Background: a belt's return pulley runs on two ball bearings on a fixed axle, which a fork holds. Positions are from the axle's middle.

- Bearings: bore 12 mm, 8 mm wide, inner rings from ±2.3 to ±10.3 mm; they must slide on by hand
- Bearings and spacers together are 29.8 mm long
- Fork cheeks: inner faces ±15 mm, outer faces ±18 mm, with open slots 10.1 mm wide that take the axle sideways
- An M3 screw presses on each axle end at ±16.5 mm, from the slot's open side
- Nothing may stand out past the cheeks, since guide blocks pass 1 mm outside them
- Belt pull 1,890 N, always in one direction
- 500 a year

The pull reaches the axle through the bearings, 6.3 mm from the middle, and leaves it in the cheeks at 16.5 mm. The bending moment is 945 × 10.2 = 9.6 N m, or 57 MPa in a 12 mm section, which plain C45 carries.

The ends step down to 10 mm to drop into the slots. The shoulders stand 29.8 mm apart between cheeks 30 mm apart, so the axle can drift only 0.1 mm each way and needs no clips. A length of 36 mm would end flush with the cheeks only while the axle is centred; when it drifts, one end would stand out 0.1 mm, and nothing may. So the axle is 35.5 mm long: each end lies 0.25 mm inside its cheek's outer face, and still 0.15 mm when the axle has drifted that way.

The middle is ground to 11.99 mm, a sliding fit for the bearings' inner rings. That is allowed because the axle stands still and the load does not travel round it. It is turned in one chucking, so both ends and the seat are in line, with 0.3 mm chamfers to start the bearings.

The part in FreeCAD (millimetres):

```python
"""Idler axle. Its shoulders lie between the fork's cheeks, and its ends in their slots."""

import FreeCAD as App
import Part
from FreeCAD import Vector

BORE_CHAMFER = 0.3  # lead-ins of bores and rings
RAIL_Y = 36
RUNNER_W = 34
AXLE_D = 11.99
AXLE_END_D = 10
CHEEKS_W = 2 * (RAIL_Y - RUNNER_W / 2 - 1)  # over the fork's cheeks, 1 inside the guide blocks on each side
FORK_PLAY = 0.1
FORK_GAP = 30
AXLE_SEAT_L = FORK_GAP - 2 * FORK_PLAY
AXLE_L = CHEEKS_W - 0.5  # its ends stay inside the cheeks when it drifts by FORK_PLAY


def turned(points):
    """The half section (radius, z) of a round piece."""
    corners = [Vector(r, 0, z) for r, z in points]
    return Part.Face(Part.makePolygon(corners + corners[:1]))


def both_ends(half):
    """The half section of a round piece that is alike at both ends, from the points above its middle."""
    return half + [(r, -z) for r, z in reversed(half)]


seat, end, shoulder, c = AXLE_D / 2, AXLE_END_D / 2, AXLE_SEAT_L / 2, BORE_CHAMFER
axle = turned(both_ends([(0, AXLE_L / 2), (end - c, AXLE_L / 2), (end, AXLE_L / 2 - c), (end, shoulder),
                         (seat - c, shoulder), (seat, shoulder - c)])).revolve(Vector(0, 0, 0), Vector(0, 0, 1), 360)

result = axle
Part.show(result)
```
